On top of a toy robot's white ABS head goes an ornament that gives the head its outline and covers the middle of the joint between the head's front and rear shells. The top is almost flat: it falls about 1.3 mm from the middle to each side, 36.5 mm out, and by 1.5° from the joint toward the face and toward the rear. The joint runs crosswise, 44 mm ahead of the neck's axis and 14 mm behind the face, and has a 4.1 mm hole on the midline. The ornament goes on after the head is closed, must not come off under a pull of 90 N, and may have no sharp point that a child could fall on. 100,000 a year are needed.

I shape the crest as part of a barrel that lies fore and aft, cut off by the head's own surface. It stands about 9 mm high in the middle and comes down to a rim 1 to 1.5 mm high, so there is little for a finger to catch on and no point. Seen from above it is an ellipse, 35.6 x 50.4 mm, that reaches 3.5 mm past the joint.

It is moulded in ABS, which takes paint and bonds to the head with solvent cement. The inside is hollowed to a 1.6 mm wall, which avoids sink marks under the silver paint. The underside follows the head with 0.05 mm left for cement. The rim's bond to the rear shell is roughly 115 x 1 mm, so 90 N makes about 0.8 MPa.

A 3.9 mm post drops into the hole on the joint and sets the crest's place while the cement dries. A round post lets it turn, so a nest that bears on the head's sides holds it square. The post's top follows the crest's sloping front, about 0.9 mm under the surface; a flat top, 5.1 mm above the tip, would come 0.2 mm out through the slope. A solid post, 4 mm thick under a 1.6 mm wall, would leave a sink mark, so a 2.1 mm hole cores it from the tip up to the crest's wall, with its end on the slope of the hollow: 3.4 mm deep at the front and 4.7 mm at the rear. The post is then 0.9 to 1 mm thick where it meets the crest's wall, about 0.6 of that wall. Four grooves, 0.5 mm deep, decorate the top.

The part in CadQuery (millimetres):

```python
"""Crest. Z counts up from the floor under the robot, Y backward from the neck's axis and X to the robot's left."""

import math
import cadquery as cq

DRAFT = 1.0
RIB_DRAFT = 0.75
BOND = 0.05  # cement under a trim piece
HEAD_SEAM = 44
CROWN = 366.5
CREST_AXIS, CREST_LINE = 352, [(-59, 5), (-28, 23), (6, 12.5)]  # a barrel: (y, radius) at its front, top and rear
CREST_PLAN = (17.8, 25.2, -22.3)  # half width, half length and y of its middle


def post(at, d, z0, z1, draft=DRAFT, lead=0):
    """A boss or a core pin: d across at its tip z0, where it has its lead-in, and wider toward z1."""
    way, r = math.copysign(1, z1 - z0), d / 2
    tip = [(r - lead, z0), (r, z0 + way * lead)] if lead else [(r, z0)]
    line = [(0, z0), *tip, (r + abs(z1 - z0) * math.tan(math.radians(draft)), z1), (0, z1)]
    return cq.Workplane("XZ", origin=(*at, 0)).polyline(line).close().revolve(360, (0, 0), (0, 1))


def crest_body(t):
    """A barrel that lies fore and aft, which the head's top cuts off."""
    (y0, r0), (y1, r1), (y2, r2) = [(y, r - t) for y, r in CREST_LINE]
    return (
        cq.Workplane("YZ", origin=(0, 0, CREST_AXIS))
        .moveTo(y0 + t, 0)
        .lineTo(y0 + t, -r0)
        .threePointArc((y1, -r1), (y2 - t, -r2))
        .lineTo(y2 - t, 0)
        .close()
        .revolve(360, (0, 0), (1, 0))
    )


def crown(t):
    """The head's top, t inside, carried on before and behind the head."""
    # a radius of 400 across the head, which narrows both ways from the seam; the halves run 0.01 past it
    middle = CROWN + 0.6 - 400 / math.cos(math.atan(1.97 / 40))
    slope = math.tan(math.radians(1.5))
    return [
        cq.Workplane(obj=cq.Solid.makeCone(
            400 - t + 0.01 * slope,
            400 - t - 70 * slope,
            70.01,
            cq.Vector(0, -HEAD_SEAM + 0.01 * side, middle),
            cq.Vector(0, -side, 0),
        ))
        for side in (1, -1)
    ]


part = (
    cq.Workplane("XY", origin=(0, CREST_PLAN[2], CROWN - 5))
    .ellipse(*CREST_PLAN[:2])
    .extrude(20)
    .intersect(crest_body(0), clean=False)
    .cut(crest_body(1.6), clean=False)
)
for top in crown(-BOND):
    part = part.cut(top, clean=False)

pin = post((0, -HEAD_SEAM), 3.9, CROWN - 2.5, CROWN + 4, DRAFT, 0.3).intersect(crest_body(0.8))
part = part.union(pin, clean=False)  # its top follows the slope, inside the wall
core = post((0, -HEAD_SEAM), 2.1, CROWN + 2.6, CROWN - 3, RIB_DRAFT).intersect(crest_body(1.6))
part = part.cut(core, clean=False)  # cored up to the wall, against a sink mark

for k in range(4):
    groove = (
        cq.Workplane("XY", origin=(0, 3.2 * k - 16.7, CROWN))
        .rect(14 - 1.6 * k, 1.4)
        .extrude(12)
        .cut(crest_body(0.5))
    )
    part = part.cut(groove, clean=False)

result = part
```
